An L-shaped bracket holds the left side of a work table on a post. It is bent from 4.76 mm S235 strap, 48 mm wide, and is too weak alone. Design the stiffener for its angle.

- Datum: the post's face (y = 0, forward positive) and the bracket's top face (z = 0).
- The upright's front face is at y = 4.76 and runs down to z = -91. The shelf's underside is at z = -4.76 and runs out to y = 162. The inner bend radius is 4.76.
- Table screws through the shelf: y = 37.4 and 148.4. Post screws through the upright: z = -33 and -70. All are M6 on the strap's centre line, with their heads inside the angle.
- Worst load, from 200 N on the table's far corner: 415 N down at the front screw, 110 N up at the rear one.
- Knees and hands pass below it.
- 300 a year, coated with the bracket.

Without a stiffener the strap sees 56 N m at its bend on a modulus of 181 mm³. That is 309 MPa, above the 235 MPa yield.

The web is laser-cut from the same 4.76 mm S235 plate. It runs 158 mm out from the post and 89 mm down, so it ends 4 and 2 mm inside the strap's edges and leaves room for the weld. Its inner corner is rounded to 4.76 to sit in the bend. It stands 2 mm inside the strap's left edge, which leaves 17 mm to the centre line of the screws, enough for their heads and washers.

The moment grows towards the post, so the depth does too: 7.2 mm at the nose, 84 mm at the heel. A hollow edge of 193 mm radius joins them and leaves more room for knees than a straight one. The web is most stressed about 120 mm out, where it is some 11.5 mm deep: 11 N m give 105 MPa, even if the strap carried nothing.

Its cut edges are broken by 0.2 mm all round both faces, for the hands. To break only the long ones would leave the short ends of the nose (7.2 mm) and heel (4 mm) sharp where knees and hands pass. The nose's lower corner would be square there, so the laser profile rounds it to 3 mm. That still leaves 4.3 mm of the nose's end straight, next to the strap, for the weld.

The model, in build123d:

```python
"""Left bracket web. Forward is -y here; x = 0 is its left face, 2 mm inside the strap's left edge."""

import math
from build123d import *

X = Vector(1, 0, 0)
Y = Vector(0, 1, 0)
CUT = Mode.SUBTRACT


def facing(at, way, turn=0):
    """A place whose z points along way, turned about it."""
    way = Vector(way)
    across = Y if abs(way.X) > 0.9 else X
    return Location(Plane(at, x_dir=across - way * way.dot(across), z_dir=way)) * Rot(0, 0, turn)


PLATE = 4.76
EDGE_BREAK, SHORT_EDGE = 0.2, 3  # the break, and the length above which an edge gets it; the ends of nose and heel are longer
LEFT_WEB = (158, 89, (-68, -37))
WEB_NOSE_R = 3  # of the nose's lower corner, which knees and hands meet


def span(size):
    return size if isinstance(size, tuple) else (-size / 2, size / 2)


def rods(d, places, way, length, mode=Mode.ADD):
    with Locations(*(facing(at, way) for at in places)):
        Cylinder(d / 2, length, align=(Align.CENTER, Align.CENTER, Align.MIN), mode=mode)


def holes(d, places, way, depth):
    rods(d, places, way, depth, CUT)


def outline(*points):
    """A face through corners (u, v) or (u, v, radius)."""
    corners, path = [Vector(p[0], p[1]) for p in points], []
    for k, (corner, point) in enumerate(zip(corners, points)):
        if len(point) < 3 or not point[2]:
            path.append([corner])
            continue
        back, on = (corners[k - 1] - corner).normalized(), (corners[(k + 1) % len(corners)] - corner).normalized()
        half = math.acos(back.dot(on)) / 2
        leg = point[2] / math.tan(half)
        path.append([corner + back * leg, corner + (back + on).normalized() * point[2] * (1 / math.sin(half) - 1), corner + on * leg])
    edges = []
    for here, there in zip(path, path[1:] + path[:1]):
        if len(here) == 3:
            edges.append(Edge.make_three_point_arc(*here))
        if (there[0] - here[-1]).length > 1e-6:
            edges.append(Edge.make_line(here[-1], there[0]))
    return Face(Wire(edges))


def prism(face, axis, size, mode=Mode.ADD, at=Location()):
    """Extrudes a face along X (u, v are y, z), Y (x, z) or Z (x, y)."""
    start, end = span(size)
    plane = Plane.YZ if axis is X else Plane.XZ if axis is Y else Plane.XY
    extrude(face.moved(at * Pos(axis * start) * Location(plane)), amount=end - start, dir=way_of(at, axis), mode=mode)


def way_of(place, way):
    return (place * Pos(way)).position - place.position


def bracket_web(reach, drop, waist):
    nose, heel = (-reach, -12), (-PLATE - 4, -drop)
    prism(outline((-PLATE, -drop), (-PLATE, -PLATE, PLATE), (-reach, -PLATE), nose, heel), X, (0, PLATE))
    hollow = Edge.make_three_point_arc(nose, waist, heel)
    holes(2 * hollow.radius, [(0, hollow.arc_center.X, hollow.arc_center.Y)], X, PLATE)


def break_edges(part, by, longer=SHORT_EDGE):
    """Chamfers the square edges of a cut sheet."""
    normals = {}
    for face in part.faces():
        for edge in face.edges().filter_by(lambda edge: edge.length > longer):
            normals.setdefault(edge, []).append(face.normal_at(edge @ 0.5))
    if by:
        chamfer([edge for edge, sides in normals.items() if abs(sides[0].dot(sides[-1])) < 0.5], by)


edge_break = EDGE_BREAK

with BuildPart() as piece:
    bracket_web(*LEFT_WEB)
    fillet(piece.edges().filter_by(Axis.X).group_by(Axis.Y)[0].sort_by(Axis.Z)[0], WEB_NOSE_R)
    break_edges(piece.part, edge_break)

result = piece.part
```
